Two lift carriages raise the cross beam of a gantry, and each needs a shelf for it. The datum is the middle of the carriage's upright face, which has four M5 threads, 34 across by 25 high, and two 4 mm dowels 36 apart. Two 40 mm wide extrusions rest 20 mm below the datum, their middles 42 and 92 mm forward, with slots for M5 nuts 10 mm either side of each middle. They must lie parallel. A screw under the rear one, 42 forward and 6 to the left, must stay reachable. Forward of 63 mm lies a motor, whose cover comes up to 33.8 mm below the datum. A chain hanger needs M3 threads in the right side, 4.5 forward, 20.5 and 28 up; a cable clip hangs below, its M4 screw 4 forward. Load: 280 N and 24 N m, 43 N m in a stop. 400 a year.

The motor cover shapes this part. A shelf 15 mm thick throughout would reach 35 mm below the datum and strike the cover at 33.8. So it is 15 mm thick only as far as 62 mm forward, where the moment is greatest, and 8 mm from there to its end at 109 mm. That leaves 5.8 mm over the cover, but only 4.3 mm below the heads of the front screws, which are 5 mm high and stand 1.5 mm out of their counterbores.

I saw it from stock 6061-T6 angle and mill it, which wastes less than a solid block. The leg on the carriage is 12 mm thick, with R3 where it meets the shelf.

A rib 10 mm wide and 2.5 mm high fills the gap between the two extrusions. Each is pushed against one side of it, which sets them parallel. The counterbores from below all leave 4.5 mm under the heads, so one screw length serves both thicknesses. A 7.5 mm hole lets a key through to the hidden screw.

The part in build123d (millimetres):

```python
"""Beam shelf."""

import functools
from build123d import *

SPAN = 432  # between the base modules
BASE_CAR = 226.5  # each base carriage's middle, from its motor's flange
CROSS_FLANGE = 256  # x of the cross motor's flange
CROSS_OUT = 42  # the cross module's middle, before the lift carriages
GUIDE_OUT = 50  # the second guide, before the cross module
AXIS = 50  # height of the screw's axis
LEAD_IN = 0.5  # chamfer at the mouth of every seat
PITCH = {2.5: 0.45, 3: 0.5, 4: 0.7, 5: 0.8}
TAP_DRILL = {3: 2.5, 4: 3.3, 5: 4.2}
CLEAR = {3: 3.4, 4: 4.5, 5: 5.5, 6: 6.6}
COUNTERBORE = {3: 6.2, 4: 8, 5: 9.5, 6: 11}
RUN_OUT = 3  # pitches of drilled hole under a blind thread
SMALL_TAP = 8  # depth of the threads for clips and brackets
DOWEL_SLIP = 4.03  # its hole in the piece that is set on it
BEAM_W = 40
BEAM_H = 20
SLOT_X = 10  # top and bottom slots, and the core holes
ANCHOR_WAY = 7.5
SUPPORT_AT = 41
SUPPORT_T = 10
ANCHOR_AT = SUPPORT_AT + SUPPORT_T / 2
CAR_L, CAR_W, CAR_H = 65, 48, 40
CAR_TOP = AXIS + CAR_H / 2
CAR_HOLES = (34, 25)
CAR_DOWELS = 18  # to each side
FOOT_BACK = 26.5  # the upright's back, behind the base carriage's middle
SHELF_T, SHELF_L = 8, 109
SHELF_LEG, SHELF_R = 12, 3
SHELF_ROOT_T, SHELF_ROOT_L = 15, 62  # it is thicker behind the part that passes over a base motor
SHELF_RIB = 2.5  # height of the rib that holds cross module and guide parallel
SHELF_GRIP, LEG_SINK = 4.5, 5  # wall under the heads of the beam's screws, and the leg's counterbores
SHELF_SIDE_HOLES, SHELF_SIDE_Y = (20.5, 28), -4.5  # for the chain hanger
UPRIGHT_Y = BASE_CAR + FOOT_BACK
LIFT_Y = UPRIGHT_Y - CAR_TOP
CROSS_Y = LIFT_Y - CROSS_OUT
GUIDE_Y = CROSS_Y - GUIDE_OUT
BEAM_SLOTS = [y + side * SLOT_X for y in (GUIDE_Y, CROSS_Y) for side in (-1, 1)]
CLIP_EYE = 8
CLIP_D = 10
CLIP_SCREW = CLIP_D / 2 + CLIP_EYE
LOOM_Y = 166


def spot(at, way, across=None):
    """A place whose z axis points out of a face."""
    return Plane(origin=at, z_dir=way, x_dir=across).location


def drill_depth(d, depth):
    return depth + RUN_OUT * PITCH[d]


def blind_thread(d, depth):
    """Cuts a tapped blind hole at each current location."""
    Hole(d / 2, depth)
    Hole(TAP_DRILL[d] / 2, drill_depth(d, depth))


def seat(d, depth):
    """Cuts a round seat with its lead-in at each current location."""
    CounterSinkHole(d / 2, d / 2 + LEAD_IN, depth, 90)


def grid_of(width, length):
    return [(x * width / 2, y * length / 2) for x in (-1, 1) for y in (-1, 1)]


SHELF_LOW, SHELF_FRONT_LOW = -BEAM_H - SHELF_ROOT_T, -BEAM_H - SHELF_T
SHELF_RIB_AT = (BEAM_W / 2 - GUIDE_OUT - CROSS_OUT, -BEAM_W / 2 - CROSS_OUT)  # its two faces
SHELF_CLIP = LOOM_Y + CLIP_SCREW - LIFT_Y
SHELF_WAY = (CROSS_FLANGE - ANCHOR_AT - SPAN / 2, -CROSS_OUT, SHELF_LOW)  # to the third screw of the cross module's support


@functools.cache
def make_beam_shelf():
    """About the middle of the lift carriage's face; cross module and guide lie on it, against its rib."""
    with BuildPart() as shelf:
        with BuildSketch(Plane.YZ) as side:
            Polygon((0, SHELF_LOW), (0, CAR_L / 2), (-SHELF_LEG, CAR_L / 2), (-SHELF_LEG, -BEAM_H), (-SHELF_L, -BEAM_H),
                    (-SHELF_L, SHELF_FRONT_LOW), (-SHELF_ROOT_L, SHELF_FRONT_LOW), (-SHELF_ROOT_L, SHELF_LOW), align=None)
            for corner in ((-SHELF_LEG, -BEAM_H), (-SHELF_ROOT_L, SHELF_FRONT_LOW)):
                fillet(side.vertices().sort_by_distance(corner)[0], SHELF_R)
            with Locations((SHELF_RIB_AT[0], -BEAM_H)):
                Rectangle(GUIDE_OUT - BEAM_W, SHELF_RIB, align=Align.MIN)
        extrude(amount=CAR_W / 2, both=True)
        with Locations(*[spot((x, -SHELF_LEG, z), (0, -1, 0)) for x, z in grid_of(*CAR_HOLES)]):
            Hole(CLEAR[5] / 2, SHELF_LEG)
            Hole(COUNTERBORE[5] / 2, LEG_SINK)
        with Locations(*[spot((x, 0, 0), (0, 1, 0)) for x in (-CAR_DOWELS, CAR_DOWELS)]):
            seat(DOWEL_SLIP, SHELF_LEG)
        with Locations(*[spot((0, y - LIFT_Y, SHELF_LOW), (0, 0, -1)) for y in BEAM_SLOTS]):
            CounterBoreHole(CLEAR[5] / 2, COUNTERBORE[5] / 2, SHELF_ROOT_T - SHELF_GRIP, SHELF_ROOT_T)
        with Locations(spot(SHELF_WAY, (0, 0, -1))):
            Hole(ANCHOR_WAY / 2, SHELF_ROOT_T)
        with Locations(spot((0, SHELF_CLIP, SHELF_LOW), (0, 0, -1))):
            blind_thread(4, SMALL_TAP)
        with Locations(*[spot((CAR_W / 2, SHELF_SIDE_Y, z), (1, 0, 0)) for z in SHELF_SIDE_HOLES]):
            blind_thread(3, SMALL_TAP)
    return shelf.part


result = make_beam_shelf()
```
